- Drives one rubber track of a duct crawler from the rear axle.
- Track: toothed belt HTD 8M, 30 mm wide, 78 teeth, round this wheel and an equal one 200 mm away. H8M grooves to ISO 13050.
- Datum: the wheel's inner face, 2 mm from the hull. A side plate stands 37.5 mm from the datum.
- Shaft: 12 mm, with a 4 × 4 × 20 key in a 2.5 mm deep keyway. Circlips hold the wheel between 0 and 33.5 mm.
- A loose ring closes the outer side: 75 mm outside, 34 mm bore, three M3 screws on a 43 mm circle, seated at 33.5 mm.
- Torque 3.5 N m, 6 N m at peak; up to 400 N on the wheel.
- Weight is welcome: it holds the machine's tail down.
- Wet dust and hosing. 800 a year.

A 78-tooth belt on 200 mm centres leaves 28 teeth for each wheel: 78 - 2 × 200 / 8. The wheel is then 69.9 mm across its teeth.

Since weight helps, I make it of free-cutting steel, zinc plated. It weighs about 0.9 kg, against 0.3 kg in aluminium. The steel also suits the key: 6 N m at 6 mm radius is 1000 N on 1.5 × 16 mm, or 42 MPa.

The inner rim, 75 mm across and 2.5 mm thick, is part of the wheel. The outer side is open, so the 5.3 mm groove bottoms can be drilled from there before turning. The flared tips are milled afterwards and the keyway is broached. The toothed face is 31 mm wide, which gives the belt 1 mm of play.

A 34 mm spigot centres the loose ring. A 22 mm recess in it gives the outer circlip its room.

The model, in CadQuery:

```python
"""Drive wheel."""

import math
import cadquery as cq

LEAD = 0.5  # lead-in chamfer of bores, spigots and shaft ends
RUN = 0.04  # comes off a shaft or spigot that slides into its bore
PITCH = {3: 0.5, 4: 0.7, 5: 0.8, 6: 1}  # ISO 261
SHAFT_D = 12
KEY_W = 4
KEY_HUB = 1.8
BELT_PITCH = 8
WHEEL_TEETH = 28
BELT_CORD = 0.7
PITCH_R = WHEEL_TEETH * BELT_PITCH / (2 * math.pi)
WHEEL_D = 2 * (PITCH_R - BELT_CORD)
GROOVE_D, GROOVE_DEPTH, GROOVE_FLARE, GROOVE_TIP_R = 5.3, 3.6, 7, 1  # H8M groove to ISO 13050
GROOVE_R = WHEEL_D / 2 - GROOVE_DEPTH + GROOVE_D / 2
RIM_D = 75
RIM_T = 2.5
TEETH_W = 31
FLANGE_T = 3
DISH_DEPTH = 0.5
WHEEL_SPIGOT_D = 34
FLANGE_PCD = 43
FLANGE_SCREWS = 3
FLANGE_TAP = 8
WHEEL_FACE = RIM_T + TEETH_W
WHEEL_L = WHEEL_FACE + FLANGE_T - DISH_DEPTH
WHEEL_RECESS_D = 22


def half_section(*corners):
    """The sketch to revolve about z: corners (diameter, z), or (diameter, z, chamfer)."""
    points, spots = [], [cq.Vector(c[0] / 2, c[1], 0) for c in corners]
    for k, (corner, spot) in enumerate(zip(corners, spots)):
        neighbours = (spots[k - 1], spots[(k + 1) % len(spots)])
        points += [spot + (other - spot).normalized() * corner[2] for other in neighbours] if len(corner) > 2 else [spot]
    return cq.Workplane("XZ").polyline([(p.x, p.y) for p in points]).close()


def tapped(d, depth, spare=3):
    """A blind thread down -z, and its core hole some spare pitches deeper."""
    core, deep = d - PITCH[d], depth + spare * PITCH[d]
    section = half_section((0, 0), (d, 0), (d, -depth), (core, -depth), (core, -deep), (0, -deep - 0.3 * core))
    return section.revolve(360, (0, 0, 0), (0, 1, 0))


def tooth_tip():
    """The centre of a tooth's tip radius, beside the groove on the x axis."""
    flare, reach = math.radians(GROOVE_FLARE), WHEEL_D / 2 - GROOVE_TIP_R
    turn = flare + math.asin((GROOVE_D / 2 + GROOVE_TIP_R - GROOVE_R * math.sin(flare)) / reach)
    return cq.Vector(reach * math.cos(turn), reach * math.sin(turn), 0)


def belt_groove():
    """A round bottom, flared flanks and rounded tips, open toward +x."""
    flare = math.radians(GROOVE_FLARE)
    tip, across = tooth_tip(), cq.Vector(-math.sin(flare), math.cos(flare), 0)
    root = cq.Vector(GROOVE_R, 0, 0) + across * (GROOVE_D / 2)
    flank, crest = tip - across * GROOVE_TIP_R, tip.normalized() * (WHEEL_D / 2)
    middle = tip + (tip.normalized() - across).normalized() * GROOVE_TIP_R
    return (
        cq.Workplane("XY", origin=(0, 0, RIM_T))
        .moveTo(RIM_D / 2, -crest.y)
        .lineTo(crest.x, -crest.y)
        .threePointArc((middle.x, -middle.y), (flank.x, -flank.y))
        .lineTo(root.x, -root.y)
        .threePointArc((GROOVE_R - GROOVE_D / 2, 0), (root.x, root.y))
        .lineTo(flank.x, flank.y)
        .threePointArc((middle.x, middle.y), (crest.x, crest.y))
        .lineTo(RIM_D / 2, crest.y)
        .close()
        .extrude(TEETH_W)
    )


def toothed_wheel():
    """What drive wheel and idler share: inner rim, 28 grooves, and the seat of the outer flange."""
    wheel = half_section(
        (0, 0), (RIM_D, 0, LEAD), (RIM_D, RIM_T), (WHEEL_D, RIM_T), (WHEEL_D, WHEEL_FACE, LEAD), (WHEEL_SPIGOT_D - RUN, WHEEL_FACE),
        (WHEEL_SPIGOT_D - RUN, WHEEL_L, LEAD), (0, WHEEL_L),
    ).revolve(360, (0, 0, 0), (0, 1, 0))
    groove = belt_groove().val()
    grooves = cq.Workplane("XY").polarArray(0, 0, 360, WHEEL_TEETH).eachpoint(lambda loc: groove.moved(loc))
    thread = tapped(3, FLANGE_TAP).translate((0, 0, WHEEL_FACE)).val()
    threads = cq.Workplane("XY").polarArray(FLANGE_PCD / 2, 0, 360, FLANGE_SCREWS).eachpoint(lambda loc: thread.moved(loc))
    return wheel.cut(grooves).cut(threads)


bore = half_section(
    (0, 0), (SHAFT_D + 0.6, 0), (SHAFT_D, 0.3), (SHAFT_D, WHEEL_FACE), (WHEEL_RECESS_D, WHEEL_FACE), (WHEEL_RECESS_D, WHEEL_L), (0, WHEEL_L)
).revolve(360, (0, 0, 0), (0, 1, 0))
keyway = cq.Workplane("XY").box(SHAFT_D / 2 + KEY_HUB, KEY_W, WHEEL_L, centered=(False, True, False))

result = toothed_wheel().cut(bore).cut(keyway)
```
